When power fails, a robot arm's joint must be caught at its motor, which turns 100 times as fast as the joint. A pin springs into the path of this part, which then slips between two friction faces until the arm stands.

- It runs on a 16 mm journal, between bronze faces 22 mm across. When they are 2 mm apart, a spring presses them together with 150 N in two of the joints and 80 N in the two smaller ones; they can't close below 1.7 mm.
- The pin is 3 mm thick and comes in radially. Its tip stops 12.5 mm from the axis, or 14.5 mm when drawn back.
- A fixed collar with a 29 mm bore surrounds it.
- Slip torque: about 0.57 N m at the motor with 150 N, and 0.3 N m with 80 N.
- The joint may sink by 1° at most before it is caught.
- Motor speed up to 3750 rpm.
- 200 a year.

It is a flat star, so it is laser cut from hard 2 mm spring steel strip. The hardness is for the arms, which strike the pin, and for the faces, which rub on bronze.

The ring runs from a 16.2 mm bore to 22 mm, the full width of the bronze. Its mean radius of 9.55 mm gives 2 × 0.2 × 150 × 9.55 = 573 N mm of slip torque, or 306 N mm with the 80 N spring.

Four arms, each 4 mm wide, reach out to 28 mm. They overlap the pin by 1.5 mm and clear the collar by 0.5 mm. If the pin springs in between two arms, the rotor can turn about 60° before it meets the pin. If the pin lands on an arm's tip, that arm must pass first, and the rotor can turn up to 90°, which is 0.9° at the joint. With two arms it would be up to 180°, or 1.8°, which is too much.

While the star slips, the pin pushes with 0.57 / 0.01325 = 43 N. That bends an arm's root at only about 18 MPa. The first blow is much harder, as the star itself brings 0.029 J at 3750 rpm. If arm, pin and collar together give by an estimated 0.05 mm, the force peaks at 2 × 0.029 / 0.00005 = 1160 N, and the root sees about 490 MPa. Hard spring steel bears over 1000 MPa, so the width is enough.

CAD program (CadQuery, mm):

```python
"""Brake star."""

import cadquery as cq

STAR_D, STAR_ROOT, STAR_THICK, STAR_ARM, STAR_PLAY = 28, 22, 2, 4, 0.2
CLUTCH_D = 16


def make_brake_star():
    outline = cq.Workplane("XY").circle(STAR_D / 2).extrude(STAR_THICK)
    bore = cq.Workplane("XY").circle((CLUTCH_D + STAR_PLAY) / 2).extrude(STAR_THICK)
    return (
        cq.Workplane("XY")
        .circle(STAR_ROOT / 2)
        .extrude(STAR_THICK)
        .polarArray(STAR_D / 4, 45, 360, 4)
        .box(STAR_D / 2 + 1, STAR_ARM, STAR_THICK, centered=(True, True, False))
        .intersect(outline)
        .cut(bore)
    )


result = make_brake_star()
```
